This moulding fills the front of a drive tray's steel box and houses the lock. Datum: tray's front middle; x right, y rearward, z up.

- Box: flanges' inner faces z ±6.8, a 0.2 dimple on the upper; front edges y 7.6; plate at y 16.4, 0.85 thick with its contact strip. Plate hole 2.6 at x -26.1, z 0; notches x 14.2 to 17.6 beyond z ±5.4. Right wall x 35. A tab from that wall lies under the upper flange: x from 31.5, y 7.6 to 13.4, underside z 5.95, its bend from z 5.3 up.
- Handle: ends on the line x = 19.4 - 0.55y; its tooth enters at x 13.5 to 16.8, z ±2.5, to y 11.6.
- Button: 9.4 x 10.6 at x 24.5, travel 2.5.
- Catch: slides 1.75 in x behind the button, pulled forward with 25 N at x 16.
- Light pipes: lenses 2 x 2.6 at x 32.6, z ±4.2, fitted blind from behind.
- Air: x -23.9 to 12, z ±4.7.
- A spring's leg rests on the plate at x -26.8.

UL 94 V-0. No glue. 500,000 yearly.

Everything opens to the rear, so one core can form all the hollows: air ducts, the button's bore, the catch's pocket and the pipes' slot. PC-ABS V0, injection moulded, suits the visible face and can be heat-staked.

The front block bears on the flanges' edges at y 7.6 and takes pushes. Pulls go to two lugs at x 15.9, nearly in line with the catch's load: 25 / (2 x 3.1 x 0.9) = 4.5 MPa in tension. They and a 2.4 mm post pass through the plate and are melted into heads behind it. The lugs' heads catch the plate only on their inner side, 1.1 mm off each lug's middle, which adds bending: 12.5 x 1.1 x 6 / (3.1 x 0.9²) = 33 MPa. The 37 MPa in all stays below PC-ABS's yield of about 55.

Ribs in the pocket guide the button's skirts and end just before the catch. Since the lenses arrive blind, the slot has a 22-degree funnel at its mouth, a ramp where its roof begins, and a wedge between the windows that parts the two tips. The face is cut along the handle's slant with a 0.35 mm gap.

The model, in FreeCAD:

```python
"""Bezel."""

import FreeCAD as App
import Part
from FreeCAD import Vector
from math import cos, radians, sin, tan

BAY = 35.2                                  # the box's right wall; a 0.2 lining on it leaves x 35
T, R = 0.8, 0.65                            # sheet, inside bend radius
BEND = R + T
HALF, SIDE = 7.6, BAY + T                   # half the height, half the width
FLANGE_Y = 7.6
PLATE_Y = 16.4
FLAT_Z = HALF - BEND
TAB_X = 31.5
TAB_TOP = HALF - T - 0.05
TAB_Z = TAB_TOP - BEND
NOTCH_X = (14.2, 17.6)
DIMPLE_H = 0.2
POST = (-26.1, 0)
STRIP_T = 0.05
LEVER_X = (-36.5, 19.4)
SLANT = 0.55                                        # of the seam between lever and bezel
SEAT = 2.2
PLAY, DRAFT, WALL = 0.15, 0.6, 1.2
DUCTS = ((-23.9, -10.8), (-9.2, 0.6), (2.2, 12))
FIELD_Z = 5.15
BEZEL_D, BEZEL_X = FLANGE_Y, -27.6          # its block bears on the steel's front edges
POST_D, POST_BOSS, LUG_T, LUG_Z = 2.4, 3.1, 0.9, 6.5                # a post and two lugs, heat-staked behind the plate
HEAD_H, SPREAD = 1, 2.25                                            # a head's height, and its area over its stem's
BUTTON_X = (19.8, 29.2)
BUTTON_Z = 5.3
SNUG = 0.05                                                         # play of the button's guides, to which the draft adds as much
SKIRT_X, SHOULDER_Y = (18.8, 29.8), 5.3
POCKET_X, POCKET_Y = (13.1, 30.25), 8                               # the catch's pocket
STEM_X = (17.1, 18.7)
CAM_Z = 0.5
SHOE_Y = (15.1, PLATE_Y - 0.1)
SPRING_D = 2.6
PIPE_W = 1.3
PIPE_X = 36.55
LENS_X, LENS_Z, LENS_W, LENS_H, LENS_Y = 32.6, 4.2, 2, 2.6, 1.5     # plain windows for the two status symbols
LAND_Z = LENS_Z - LENS_H / 2 - 0.1                                  # half the land between the windows
LEAD_L = 1.5
LEAD_ANGLE = 22
CHANNEL_T = 0.2
CHANNEL_X = (BAY - CHANNEL_T, PIPE_X + PIPE_W / 2 + 0.1 + CHANNEL_T)


def seam(y):
    """Where the lever's slanted end lies at depth y."""
    return LEVER_X[1] - SLANT * y


def slab(corners, along):
    """An outline, extruded along a vector."""
    points = [Vector(*corner) for corner in corners]
    return Part.Face(Part.makePolygon(points + points[:1])).extrude(along)


def rounded(x, z, y, r):
    """A rectangle at depth y, from x[0] to x[1] and z[0] to z[1], with corners of radius r."""
    centres = (x[1] - r, z[1] - r), (x[0] + r, z[1] - r), (x[0] + r, z[0] + r), (x[1] - r, z[0] + r)
    arcs = []
    for i, (cx, cz) in enumerate(centres):
        angles = [radians(90 * i + a) for a in (0, 45, 90)]
        arcs.append([Vector(cx + r * cos(a), y, cz + r * sin(a)) for a in angles])
    edges = []
    for arc, following in zip(arcs, arcs[1:] + arcs[:1]):
        edges.append(Part.Arc(*arc).toShape())
        edges.append(Part.LineSegment(arc[2], following[0]).toShape())
    return Part.Wire(edges)


def prism(x, height, y, draft, z=0, r=0):
    """A moulded block, x[0] to x[1] wide at y[0], that narrows by the draft toward y[1]; a negative draft widens."""
    length = abs(y[1] - y[0])
    grow = length * sin(radians(max(-draft, 0)))
    ends = [grow, grow - length * tan(radians(abs(draft)))]
    if draft < 0:
        ends.reverse()
    low, high = z - height / 2, z + height / 2
    if r:
        outlines = [rounded((x[0] - g, x[1] + g), (low - g, high + g), depth, r + g) for depth, g in zip(y, ends)]
        return Part.makeLoft(outlines, True, True)
    a, b = ends
    return Part.makeWedge(x[0] - a, y[0], low - a, low - b, x[0] - b, x[1] + a, y[1], high + a, high + b, x[1] + b)


def bezel_rooms():
    """The hollows that open to the rear: air ducts, room for the lever spring's leg, the button's bore, the catch's pocket, the pipes' slot"""
    bore, high = (BUTTON_X[0] - SNUG, BUTTON_X[1] + SNUG), 2 * (BUTTON_Z + PLAY)
    slot, ribs = (LENS_X - LENS_W / 2 - 0.1, LENS_X + LENS_W / 2 + 0.1), (POCKET_Y, SHOE_Y[0] - SNUG)
    roof = LAND_Z + LENS_H + 0.2
    rooms = prism((BEZEL_X - 1, DUCTS[0][0] - WALL), 2 * FIELD_Z, (BEZEL_D, PLATE_Y), -DRAFT)
    for x0, x1 in DUCTS:
        rooms = rooms.fuse(prism((x0, min(x1, POCKET_X[0] - WALL)), 2 * FIELD_Z, (BEZEL_D, PLATE_Y), -DRAFT, r=0.6))
    depth = PLATE_Y - BEZEL_D
    boss = Part.makeCone(
        POST_BOSS / 2, POST_BOSS / 2 - depth * tan(radians(0.5)), depth,
        Vector(POST[0], BEZEL_D, POST[1]), Vector(0, 1, 0),
    )
    rooms = rooms.cut(boss).fuse(prism(POCKET_X, high + 0.04, (POCKET_Y, PLATE_Y), -DRAFT))
    for s in (1, -1):
        # ribs that guide the button's skirts, and ribs beside the catch's spring
        rooms = (
            rooms
            .cut(prism((STEM_X[0] - 0.5, bore[0]), 2, ribs, DRAFT, s * (BUTTON_Z - 0.2)))
            .cut(prism((POCKET_X[1] - 0.8, POCKET_X[1] + 1), 1.1, ribs, DRAFT, CAM_Z + s * (SPRING_D / 2 + 0.7)))
            .fuse(prism((SKIRT_X[0] - SNUG, POCKET_X[1] - 0.03), WALL + 2 * PLAY, (SHOULDER_Y, PLATE_Y), -DRAFT, s * (BUTTON_Z - WALL / 2)))
            .fuse(prism(slot, LENS_H + 0.2, (0, LENS_Y), 0, s * LENS_Z, r=0.6))
        )
    rooms = (
        rooms
        .fuse(prism(bore, high - 0.1, (0, PLATE_Y), -DRAFT))
        .fuse(prism((POCKET_X[0], STEM_X[0]), high - 0.1, (SEAT, PLATE_Y), -DRAFT))
        .fuse(prism(slot, 2 * roof, (LENS_Y, PLATE_Y), -0.5))
    )
    # lead-ins for the lenses: a funnel at the slot's mouth, a ramp where its roof begins, a wedge between the windows
    roof_ramp = [(BEZEL_D - LEAD_L, roof), (BEZEL_D, roof), (BEZEL_D, roof + LEAD_L * tan(radians(LEAD_ANGLE)))]
    wedge = [(LENS_Y, -LAND_Z), (LENS_Y + LEAD_L, LEAD_L - LAND_Z), (LENS_Y + LEAD_L, LAND_Z - LEAD_L), (LENS_Y, LAND_Z)]
    return (
        rooms
        .fuse(prism(slot, 2 * roof, (PLATE_Y - LEAD_L, PLATE_Y), -LEAD_ANGLE))
        .fuse(slab([(slot[0], y, z) for y, z in roof_ramp], Vector(slot[1] - slot[0], 0, 0)))
        .cut(slab([(LENS_X - LENS_W, y, z) for y, z in wedge], Vector(2 * LENS_W, 0, 0)))
        .fuse(prism((TAB_X - 0.1, SIDE), 4, (BEZEL_D, PLATE_Y), -0.5, TAB_Z + 2))     # for the tab under the upper flange
    )


staked = True

low, high = T - HALF + PLAY, HALF - T - DIMPLE_H + 0.02

# block that shows, with the slanted seam toward the lever
bezel = prism((0, SIDE), 2 * HALF, (BEZEL_D, 0), 1.5, r=0.6)
front = min(bezel.Faces, key=lambda face: face.CenterOfMass.y)
bezel = bezel.makeChamfer(0.3, front.Edges)
beyond = [(-1, -1), (seam(-1) + 0.4, -1), (seam(BEZEL_D) + 0.4, BEZEL_D), (-1, BEZEL_D)]
bezel = bezel.cut(slab([(x, y, -HALF) for x, y in beyond], Vector(0, 0, 2 * HALF)))
bezel = bezel.cut(prism((STEM_X[0], BUTTON_X[0]), 2 * (BUTTON_Z + PLAY), (0, SEAT), 0))

# body inside the frame, its rear edges clear of the bends
bezel = bezel.fuse(prism((BEZEL_X, CHANNEL_X[0] - PLAY), high - low, (BEZEL_D, PLATE_Y), 0.5, (high + low) / 2, r=0.3))
for s in (1, -1):
    bevel = [(PLATE_Y, s * (FLAT_Z - 0.1)), (PLATE_Y, s * HALF), (PLATE_Y - BEND - 0.1, s * HALF)]
    bezel = bezel.cut(slab([(-SIDE, y, z) for y, z in bevel], Vector(2 * SIDE, 0, 0)))
bezel = bezel.cut(bezel_rooms())

# a post and two lugs through plate and finger strip, with the heads that are melted from them
head = (HEAD_H, SPREAD) if staked else (HEAD_H * SPREAD, 1)
for start, length, spread in (PLATE_Y - R, R + T + STRIP_T, 1), (PLATE_Y + T + STRIP_T, *head):
    bezel = bezel.fuse(Part.makeCylinder(POST_D / 2 * spread ** 0.5, length, Vector(POST[0], start, POST[1]), Vector(0, 1, 0)))
    for s in (1, -1):
        middle = s * (LUG_Z - LUG_T * spread / 2)
        bezel = bezel.fuse(Part.makeBox(
            NOTCH_X[1] - NOTCH_X[0] - 2 * PLAY, length, LUG_T * spread,
            Vector(NOTCH_X[0] + PLAY, start, middle - LUG_T * spread / 2),
        ))

result = bezel.removeSplitter()
Part.show(result)
```
